- Needed: 1,500 a year, one in the base of each robot arm.
- Purpose: earths the braided screens of six motor cables where they enter. Each braid is folded back over its jacket and strapped down by a stainless steel tie up to 8 mm wide.
- The cables lie side by side and parallel. In order they measure 8.5, 9.9, 9.9, 7.2, 6 and 6 mm.
- Mounting: a cast post with a bright metal top, 20 x 38 mm, its long side in line with the row. The post begins 88 mm from the first cable's middle, beyond the sixth cable.
- Each screen needs a metal path to the post. The load is only the pull of the cables.
- The space is covered but open below, so damp gets in.

A flat strip does this job if the ties have something to go round. I cut 3 mm mild steel on the laser, 140 x 30 mm, with seven slots at 13 mm pitch. That leaves six bars, each 10 mm wide, and one cable is strapped along each bar.

The pitch comes from the two 9.9 mm cables, which keep 3.1 mm between them for the ties. The sixth cable then lies 65 mm from the first, clear of the post. The slots are 3 mm wide and 10.5 mm long. The 1 mm radii in the corners leave 8.5 mm of straight edge, so an 8 mm tie lies flat with 0.5 mm of play. A slot only 8 mm long would leave it 6 mm of straight edge and no play at all.

Two M6 screws, 18 mm apart, hold the strip on the post, so it cannot swing round one of them. The rest stands out freely, which is enough for cable pull.

Tumbling takes the burrs off edges that would cut the braid. Zinc plating keeps rust away and still conducts, where paint would insulate.

The part in FreeCAD (millimetres):

```python
"""Screen comb."""

import FreeCAD as App
import Part
from FreeCAD import Vector

CLEARANCE = {3: 3.4, 4: 4.5, 5: 5.5, 6: 6.6, 8: 9, 10: 11, 12: 13.5, 16: 17.5, 20: 22}

POSE = {1: -40, 2: -56, 3: 46, 4: 35, 5: 44, 6: -40}
PLATE = 3
COMB = dict(pitch=13, slot=(10.5, 3), outline=(-10, 20, -126, 14, 5))  # an 8 mm tie lies between the slot's corner radii
COMB_SCREWS = dict(points=((8, -116), (8, -98)), m=6)


def block(u0, u1, v0, v1, r):
    """A plate-thick block with its upright edges rounded."""
    box = Part.makeBox(u1 - u0, v1 - v0, PLATE, Vector(u0, v0, 0))
    upright = [e for e in box.Edges if abs(e.Vertexes[0].Z - e.Vertexes[-1].Z) > PLATE / 2]
    return box.makeFillet(r, upright)


def screw_windows(screws):
    return [Part.makeCylinder(CLEARANCE[screws["m"]] / 2, PLATE, Vector(u, v, 0)) for u, v in screws["points"]]


length, width = COMB["slot"]
slot = block(-length / 2, length / 2, -width / 2, width / 2, 1)
slots = [slot.translated(Vector(0, COMB["pitch"] * (0.5 - k), 0)) for k in range(len(POSE) + 1)]

result = block(*COMB["outline"]).cut([*screw_windows(COMB_SCREWS), *slots])
Part.show(result)
```
